Behind the scanner gap at each end of a vehicle, a wall must close off the inside. Datum: the vehicle's middle at ground level; x across, y toward that end, z up.

- Below: a ledge with its top at z = 176, reaching inward to y = 268, which can be tapped.
- Above: a fixed plate with its underside at z = 235. The wall slides out under it together with the ledge.
- Sides: the vehicle's skin, outer face at x = ±270, starts at y = 268 and must be met flush.
- The wall's outer face lies at y = 286.
- The scanner stays in place at x = 0, y = 339 when wall and ledge are drawn off past it. It is up to 50 mm wide, and its top is at z = 226.
- Only light hand loads; indoors.
- 200 a year are needed.

To be drawn off past a standing scanner, the wall needs an opening that runs out at its bottom edge. It is 56 mm wide and reaches z = 228, which leaves 3 mm on each side and 2 mm above the scanner.

The wall is 1.5 mm DC01, laser cut, with its ends rolled round to meet the side skin at y = 268. The outer radius there is 13.5 mm. It stops at z = 234.5, half a millimetre under the plate, so it slides without rubbing.

Along the bottom an 18 mm flange is folded inward onto the ledge. It can't follow the rolled corners, so it ends at x = ±230 with a small relief cut, and the opening splits it into two feet. Four M4 screws hold them through 5 mm holes, which take up bending errors. The wall is powder coated after forming.

CAD program (CadQuery, mm):

```python
"""Neck wall. Its feet are screwed to the ledge. Drawn for the end that faces -y, so y is negative here"""

import cadquery as cq

HALF_W = 270
HALF_L = 375
SKIN = 1.5
LEDGE_Z = 176
PLATE_Z = 235
NECK_Y, NECK_R, SIDE_Y = 286, 12, 268  # the wall behind the scanner gap; where the high side ends
SCANNER_WAY = (28, 228)  # half width and top of the opening behind a scanner
NECK_SCREWS = (70, 215)
NECK_FOOT = 230
SIDES = (1, -1)  # left and right
CLEAR = {2.5: 2.9, 3: 3.4, 4: 4.5, 5: 5.5, 6: 6.6, 8: 9, 10: 11}

neck_points = [(side * x, -SIDE_Y - 8) for x in NECK_SCREWS for side in SIDES]

bend, (half, top) = 2 * SKIN, SCANNER_WAY

# the wall, with its ends folded back
wall = (
    cq.Workplane("XY", origin=(0, -NECK_Y, LEDGE_Z))
    .box(2 * HALF_W, NECK_Y - SIDE_Y, PLATE_Z - 0.5 - LEDGE_Z, centered=(True, False, False))
    .edges("|Z and <Y")
    .fillet(NECK_R + SKIN)
    .faces("<Z or >Z or >Y")
    .shell(-SKIN)
)

# room for the foot and its bend
relief = cq.Workplane("XY", origin=(0, -NECK_Y - 1, 0)).box(
    2 * (NECK_FOOT + 2), 6, LEDGE_Z + bend + 1, centered=(True, False, False)
)

# the foot, folded in over the ledge
foot = (
    cq.Workplane("XY", origin=(0, -NECK_Y, LEDGE_Z))
    .box(2 * NECK_FOOT, NECK_Y - SIDE_Y, bend + 2, centered=(True, False, False))
    .edges("|X and <Y and <Z")
    .fillet(2 * SKIN)
    .faces("|X or >Z or >Y")
    .shell(-SKIN)
)

# the opening behind the scanner
opening = (
    cq.Workplane("XZ")
    .box(2 * half, top, HALF_L, centered=(True, False, False))
    .edges("|Y")
    .fillet(3)
)

# round holes for the screws
screw_holes = (
    cq.Workplane("XY", origin=(0, 0, LEDGE_Z - 1))
    .pushPoints(neck_points)
    .circle((CLEAR[4] + 0.5) / 2)
    .extrude(SKIN + 2)
)

result = wall.cut(relief).union(foot).cut(opening).cut(screw_holes)
```
